- Lower cross member of a toy car's front axle; the two wheel carriers stand and turn on it.
- Datum: the car's centre line on the floor plate's top face; x sideways.
- It lies on the floor plate. Two fixed posts, 3.82 mm across, pass through it at x = ±30 and must sit tight.
- The carriers' undersides are at z = 3. Each has a peg 3.82 mm across and 3 long pointing down at x = ±54, and turns ±25° on it. Two more such pegs point down from each carrier, 12 mm before and behind the kingpin; they must swing clear of the strip.
- The wheel's inner face lies 16 mm outside the kingpin and turns with the carrier.
- A blocked wheel pushes up to 17 N fore and aft at one kingpin.
- It should also serve as a building strip on a 6 mm grid with 3.8 mm sockets.
- 50,000 a year, indoors.

The space between floor and carriers fixes the thickness at 3 mm, which is also the length of the carriers' pegs. What I can choose is the width. At 11 mm, a 17 N push 24 mm outside a post gives 408 N mm; through a socket the section has about 277 mm⁴, so the stress is 408 × 5.5 / 277 = 8 MPa. ABS bears that easily. At full lock the carriers' outer pegs still clear the strip's edges by 12 cos 25° − 1.91 − 5.5 = 3.5 mm.

Twenty-one holes at 6 mm make the strip 128 long. It ends 10 mm outside the kingpins, short of the wheels at any lock. Nineteen holes are 3.8 sockets that grip a peg. The two at x = ±54 are 4.0, so the carriers' 3.82 pegs turn with 0.18 of play and need no separate bush.

Both faces are sunk 0.5 mm inside a 1.1 mm rim, with a 5.6 ring left at full height round each hole, so the carriers run on ring and rim and not on the whole face. The piece comes from a plain two-plate mould without slides.

The part in build123d (millimetres):

```python
"""Strip 21. The lower cross member: the carriers' pegs turn in two wider holes.

The origin lies at mid-thickness, 1.5 mm above the floor plate's top face.
"""

from build123d import *

PITCH = 6
SOCKET, RING = 3.8, 5.6
STRIP_T, STRIP_W, STRIP_END, STRIP_R, STRIP_RIM, STRIP_RECESS = 3, 11, 4, 1.2, 1.1, 0.5
RUNNING_HOLE = 4.0
KINGPIN_X = 54


def row(count):
    """The places of so many holes on the grid, about their middle."""
    return [(k - (count - 1) / 2) * PITCH for k in range(count)]


def strip(count, bosses=None):
    """A flat strip without its holes: a rim and rings stand round a shallow recess in each face."""
    length = 2 * (row(count)[-1] + STRIP_END)
    with BuildPart() as part:
        with BuildSketch():
            RectangleRounded(length, STRIP_W, STRIP_R)
        extrude(amount=STRIP_T / 2, both=True)
        with Locations((0, 0, STRIP_T / 2), (0, 0, -STRIP_T / 2)):
            Box(length - 2 * STRIP_RIM, STRIP_W - 2 * STRIP_RIM, 2 * STRIP_RECESS, mode=Mode.SUBTRACT)
        with Locations(*[(x, 0) for x in bosses or row(count)]):
            Cylinder(RING / 2, STRIP_T)
    return part.part


with BuildPart() as part:
    add(strip(21))
    with Locations(*[(x, 0) for x in row(21) if abs(x) != KINGPIN_X]):
        Hole(SOCKET / 2)
    with Locations((KINGPIN_X, 0), (-KINGPIN_X, 0)):
        Hole(RUNNING_HOLE / 2)

result = part.part
```
